A round cap on top of a robot's head houses its microphones. Datum: the cap's vertical axis, at the head's flat top face.

- A metal shelf inside the head carries the cap. Its upper face is 7 mm below the datum, with three 4 mm holes for 3.5 mm screws from below: 38 mm to either side and 8 ahead, and one 32 behind.
- Over the shelf the head's top is open, at least 84 mm wide, from the arch's back to 39 mm behind the axis, with its rear corners rounded to 20 mm.
- The head's front rises in an arch of 76 mm radius, 11 mm above the top face. The arch's back is 18 mm ahead of the axis, and the cap must clear it.
- A bright metal ring, 116 mm outside, 104 inside and 7 high, finishes the cap's upper edge, flush with its top.
- The microphone board is 46 mm across, with four microphones on a 17 mm radius at 45°, facing up.

People will rest a hand on it, and it's wiped daily. 500 a year.

A hand on the cap should load the metal shelf, not the head's plastic top. So three bosses run from the roof down past the rim to the shelf, 30.5 mm long, and the rim itself stays 0.5 mm above the head.

The cap is a PC-ABS moulding with 2.5 mm walls, drawn upward. It is a drum 114 mm across and 25.5 high, with 1° of draft. For the upper 7 mm it steps in to just under 104 mm, which centres the metal ring and gives it a ledge to be bonded on.

The bosses are 7 mm across at the foot and widen toward the roof; their pilot holes are 3.1 mm at the mouth and narrow upward, so the core releases. The front of the drum is cut away along the arch's outline with 0.5 mm of room. Four 1.5 mm holes in the roof lie over the microphones, whose board is stuck under it. Left open, these holes would let a wet cloth press liquid straight into the microphones. So a self-adhesive waterproof acoustic membrane, 6 mm across and 0.3 thick, closes each one from below, between roof and board. The board's tape is as thick, and is cut out round the membranes.

CAD program (FreeCAD, mm):

```python
"""Cap. The origin is on its axis at the rim, 0.5 above the head's flat top; the front faces -y."""

import math
import FreeCAD as App
import Part
from FreeCAD import Vector

BOSS_DRAFT = 0.7
HEAD_H = 326
HEAD_Z = 1210
HEAD_BACK = -90
HEAD_TOP = HEAD_Z + HEAD_H / 2
BROW_R, BROW_RISE, BROW_BLEND = 76, 11, 20
CAP_D, CAP_Y, CAP_H, CAP_WALL = 114, -72, 25.5, 2.5
CAP_Z = HEAD_TOP + 0.5
RIM_BORE = 104
RIM_H = 7
CAP_SCREWS = [(-38, CAP_Y - 8), (38, CAP_Y - 8), (0, CAP_Y + 32)]  # where a straight driver reaches them from below
COLUMN_PILOT = 3
COLUMN_BOSS = 7
CARRIER_T = 2
SHELF_Z = 1364


def tan(degrees):
    return math.tan(math.radians(degrees))


def cos(degrees):
    return math.cos(math.radians(degrees))


def polar(radius, count, start=0):
    return [(radius * cos(start + k * 360 / count), radius * cos(start + k * 360 / count - 90)) for k in range(count)]


def pegs(places, d, length, draft=BOSS_DRAFT):
    """Drafted bosses, wells or pins: d across at each place, growing upward."""
    if draft:
        return [Part.makeCone(d / 2, d / 2 + length * tan(draft), length, place) for place in places]
    return [Part.makeCylinder(d / 2, length, place) for place in places]


def at_z(z, points):
    return [Vector(x, y, z) for x, y in points]


def head_outline(inset, y):
    """The top of the head seen from the front, with the brow over the camera, on a plane at y."""
    top = HEAD_TOP - inset - CAP_Z
    brow_z = HEAD_TOP + BROW_RISE - BROW_R - CAP_Z
    brow_r, blend_r = BROW_R - inset, BROW_BLEND + inset
    blend_z = top + blend_r
    blend_x = math.sqrt((brow_r + blend_r) ** 2 - (blend_z - brow_z) ** 2)

    def blend(side):
        """The start, middle and end of a blend, from the flat top to the brow."""
        centre = Vector(side * blend_x, y, blend_z)
        down = Vector(0, 0, -1)
        inward = (Vector(0, y, brow_z) - centre).normalize()
        middle = (down + inward).normalize()
        return [centre + way * blend_r for way in (down, middle, inward)]

    left, right = blend(-1), blend(1)
    crown = Vector(0, y, brow_z + brow_r)
    sides = Part.makePolygon([
        right[0],
        Vector(CAP_D, y, top),
        Vector(CAP_D, y, top - 1),
        Vector(-CAP_D, y, top - 1),
        Vector(-CAP_D, y, top),
        left[0],
    ])
    arcs = [
        Part.Arc(*left).toShape(),
        Part.Arc(left[2], crown, right[2]).toShape(),
        Part.Arc(*reversed(right)).toShape(),
    ]
    return Part.Face(Part.Wire(arcs + sides.Edges))


def cap_body(inset):
    """The drum on the head, with the step that takes the bright rim."""
    step, outer, inner = CAP_H - RIM_H - inset, CAP_D / 2 - inset, RIM_BORE / 2 - 0.1 - inset
    drum = Part.makeCone(outer, outer - step * tan(1), step)
    rim = Part.makeCone(inner, inner - RIM_H * tan(1), RIM_H, Vector(0, 0, step))
    return drum.fuse(rim).removeSplitter()


def brow_notch():
    return head_outline(-0.5, HEAD_BACK + 2 - CAP_Y).extrude(Vector(0, -50, 0))


feet = at_z(SHELF_Z + CARRIER_T - CAP_Z, [(x, y - CAP_Y) for x, y in CAP_SCREWS])
foot_h = CAP_H - CAP_WALL - feet[0].z
cap = cap_body(0).cut(cap_body(CAP_WALL))
cap = cap.cut(brow_notch())
cap = cap.fuse(pegs(feet, COLUMN_BOSS, foot_h)).removeSplitter()
cap = cap.cut(pegs(feet, COLUMN_PILOT + 0.1, foot_h, draft=-0.55))
cap = cap.cut(pegs(at_z(CAP_H - CAP_WALL, polar(17, 4, 45)), 1.5, CAP_WALL, draft=0))  # microphone ports, each closed from below by a waterproof acoustic membrane

result = cap.removeSplitter()
Part.show(result)
```
